At each side of a robot's skirt, low down, the front and back panels meet, and one of these parts ties them to the steel deck inside. From the robot's vertical axis, the panels' inner faces are about 191 mm out at the level of the deck's top and 186 mm out 30 mm higher; the deck ends at 182. The front panel keeps this part for good and goes on first, so the only access to the deck is from behind the seam. The back panel comes off whenever the robot is serviced. Kicks and trolleys push on the hem. There are two per robot, 200 a year, and one part number for both sides would spare us mix-ups.

The outer face must follow a curved, leaning panel, which printing gives for nothing; at 200 a year I print it in black ABS and leave it unpainted, since it is hidden.

The rail is 80 mm long, half in front of the seam and half behind. The front half is glued to the front panel with 0.1 mm for the adhesive, and the rear half takes the back panel's tapping screw. Its body is 30 mm high and about 10 mm thick at its thinnest, so a push on the hem meets solid plastic.

A foot 6 mm thick lies on the deck and takes two M4 screws, 14 and 32 mm behind the seam, where a driver reaches them. I repeat these holes and the tapping screw's hole in front of the seam. Turned half round, the same rail then fits the other side.

CAD program (build123d, mm):

```python
"""Hem rail."""

import math
from bisect import bisect
from functools import cache
from build123d import *

TORSO = ((242, 196, -198, 198, 7.5), (285, 188, -190, 190, 6.5), (380, 173, -175, 175, 4.6), (456, 161, -162, 162, 3.6), (532, 148, -149, 149, 3),
         (608, 136, -137, 137, 2.6), (710, 126, -126, 126, 2.3), (805, 122, -120, 120, 2.2), (935, 122, -118, 117, 2.2), (1020, 124, -119, 115, 2.2),
         (1090, 132, -124, 111, 2.3), (1165, 142, -129, 106, 2.4), (1220, 153, -128, 101, 2.35), (1267, 163, -118, 97, 2.2), (1300, 160, -102, 91, 2.1),
         (1325, 132, -84, 83, 2.1), (1347, 99, -64, 72, 2.1), (1363, 68, -48, 60, 2))
HEAD = ((1388, 17, -83, -54, 2), (1395, 30, -91, -36, 2.1), (1410, 43, -97, -12, 2.2), (1440, 58, -103, 32, 2.2), (1475, 70, -106, 68, 2.2),
        (1515, 76, -105, 88, 2.2), (1550, 74, -98, 86, 2.2), (1578, 61, -80, 72, 2.1), (1596, 40, -54, 47, 2), (1605, 13, -20, 14, 2))
SHELL_WALL = 2.6
FORM_DRAFT = 2
BOND = 0.1
RIB_FIRST, RIB_PITCH, RIB_COUNT, RIB_DEPTH = 365, 27, 20, 2.6
HEM_Z = TORSO[0][0]
DECK_Z = 246
DECK_THICK = 8
DECK_TOP = DECK_Z + DECK_THICK
RAIL_X, RAIL_HALF, RAIL_SCREW_Y, HEM_SCREW = 165, 40, (14, 32), (22, 269)
CLEARANCE = {2: 2.4, 2.5: 2.9, 3: 3.4, 4: 4.5, 5: 5.5, 6: 6.6, 8: 9}
PILOT_HOLE = 2.3
DOWN = (Align.CENTER, Align.CENTER, Align.MAX)
Z = Vector(0, 0, 1)
SIDES, HALF_POINTS = (1, -1), 32


def facing(origin, normal, x_dir=None):
    """A place whose +z is the normal."""
    return Plane(origin=origin, x_dir=x_dir, z_dir=normal).location


def within(place, places):
    return [place * p for p in places]


def holes(places, d, depth):
    """Holes that start at each place and run along its -z."""
    with Locations(*places):
        Cylinder(d / 2, depth, align=DOWN, mode=Mode.SUBTRACT)


def outline(plane, points):
    """A closed sketch through corners (u, v) or (u, v, radius)."""
    with BuildSketch(plane) as sketch:
        area = sum(a[0] * b[1] - b[0] * a[1] for a, b in zip(points, [*points[1:], points[0]]))
        Polygon(*[p[:2] for p in (points if area > 0 else points[::-1])], align=None)
        for u, v, *radius in points:
            if radius:
                fillet(sketch.vertices().sort_by_distance((u, v, 0))[0], radius[0])
    return sketch.sketch


def blend(rows, z):
    """The row at height z, on curves that pass through the given rows and never overshoot them."""
    k = min(max(bisect([r[0] for r in rows], z) - 1, 0), len(rows) - 2)
    rate = lambda i: [(b - a) / (rows[i + 1][0] - rows[i][0]) for a, b in zip(rows[i], rows[i + 1])]
    slope = lambda i: [2 * p * q / (p + q) if p * q > 0 else 0 for p, q in zip(rate(max(i - 1, 0)), rate(min(i, len(rows) - 2)))]
    h = rows[k + 1][0] - rows[k][0]
    t = min(max((z - rows[k][0]) / h, 0), 1)
    past = z - rows[k][0] - t * h
    return [(1 + 2 * t) * (1 - t) ** 2 * a + t * (1 - t) ** 2 * h * p + t * t * (3 - 2 * t) * b + t * t * (t - 1) * h * q + past * (q if t else p)
            for a, b, p, q in zip(rows[k], rows[k + 1], slope(k), slope(k + 1))]


def rib(z, turn):
    """How deep the skirt is drawn in between its ribs, which fade toward the sides."""
    count, fade = (z - RIB_FIRST) / RIB_PITCH, min(max(-math.sin(turn), 0) / 0.6, 1)
    return RIB_DEPTH * math.sin(math.pi * count) ** 2 * fade ** 2 * (3 - 2 * fade) if 0 < count < RIB_COUNT else 0


def skin_point(rows, z, turn):
    """The torso is widest at y = 0, where its halves part, and leans in from there by the draft."""
    _, half, front, back, n, *widest = blend(rows, z)
    mid = 0 if rows is TORSO else widest[0] if widest else (front + back) / 2
    lean, sunk = (math.tan(math.radians(FORM_DRAFT)), rib(z, turn)) if rows is TORSO else (0, 0)
    c, s = math.cos(turn), math.sin(turn)
    r = (abs(c) ** n + abs(s) ** n) ** (-1 / n)
    y = r * s * (back - mid if s > 0 else mid - front)
    return Vector(r * c * (half - lean * abs(y) * abs(r * c) ** 2) - sunk * c, mid + y - sunk * s, z)


def skin_normal(rows, z, turn):
    along = skin_point(rows, z, turn + 1e-3) - skin_point(rows, z, turn - 1e-3)
    return along.cross(skin_point(rows, z + 0.1, turn) - skin_point(rows, z - 0.1, turn)).normalized()


def under_skin(rows, z, turn, wall):
    """The point at height z that lies a wall's thickness under the skin."""
    at, out = z, Vector()
    for _ in range(3 if wall else 0):
        out = skin_normal(rows, at, turn)
        at = z + wall * out.Z
    p = skin_point(rows, at, turn) - out * wall
    return Vector(p.X, p.Y, z)


def half_section(rows, z, wall, side, count=HALF_POINTS):
    """Points round the front (-1) or back (1) of the torso, closer together at the corners."""
    turns = [math.pi * (k / count + (side < 0)) for k in range(count + 1)]
    points = [under_skin(rows, z, t + math.sin(4 * t) / 12, wall) for t in turns]
    return [Vector(p.X, 0, z) if k in (0, count) else p for k, p in enumerate(points)]


@cache
def body(rows, wall=0, z0=None, z1=None, step=10, side=0):
    """The solid under the skin between two heights: whole, or its front (-1) or back (1) half."""
    z0, z1 = rows[0][0] if z0 is None else z0, rows[-1][0] if z1 is None else z1
    levels, wires, count = max(round((z1 - z0) / step), 4), [], 36
    for k in range(levels + 1):
        share = k / levels - (rows is HEAD) * math.sin(2 * math.pi * k / levels) / 8
        z = z0 + (z1 - z0) * share
        if rows is TORSO:
            halves = [Edge.make_spline(half_section(rows, z, wall, s), parameters=list(range(HALF_POINTS + 1))) for s in ([side] if side else SIDES)]
            wires.append(Wire([halves[0], Edge.make_line(halves[0] @ 1, halves[0] @ 0) if side else halves[1]]))
        else:
            points = [under_skin(rows, z, 2 * math.pi * (i / count + 0.26), wall) for i in range(count)]
            wires.append(Wire([Edge.make_spline(points, periodic=True, parameters=list(range(count + 1)))]))
    return Solid.make_loft(wires)


def on_torso(z, x=None, y=None, side=1):
    """The place on the torso's skin at height z and at x (on the back) or y (on that side); +z points out."""
    low, high = (0, math.pi) if y is None else (-math.pi / 2, math.pi / 2)
    for _ in range(30):
        turn = (low + high) / 2
        p = skin_point(TORSO, z, turn)
        low, high = (turn, high) if (p.X > x if y is None else p.Y < y) else (low, turn)
    turn = turn if side > 0 else math.pi - turn
    out = skin_normal(TORSO, z, turn)
    return facing(skin_point(TORSO, z, turn), out, Z.cross(out))


def rail_screws(side, z):
    """Both lie behind the skirt's seam, where a driver reaches them."""
    return [Pos(side * RAIL_X, y, z) for y in RAIL_SCREW_Y]


LIP_OUT = SHELL_WALL + BOND


def torso(wall, z0, z1):
    return body(TORSO, wall, z0, z1, 8)


top, foot = DECK_TOP + 30, DECK_TOP + 6
with BuildPart() as rail:
    extrude(outline(Plane.XZ, [(RAIL_X - 8, DECK_TOP), (220, DECK_TOP), (220, top), (RAIL_X + 9, top), (RAIL_X + 9, foot), (RAIL_X - 8, foot)]), RAIL_HALF, both=True)
    add(torso(LIP_OUT, HEM_Z, top + 8), mode=Mode.INTERSECT)
    holes(rail_screws(1, foot) + within(Rot(0, 0, 180), rail_screws(-1, foot)), CLEARANCE[4], 6)  # one pair for each side of the robot
    holes([on_torso(HEM_SCREW[1], y=s * HEM_SCREW[0]) for s in SIDES], PILOT_HOLE, 14)

result = rail.part
```
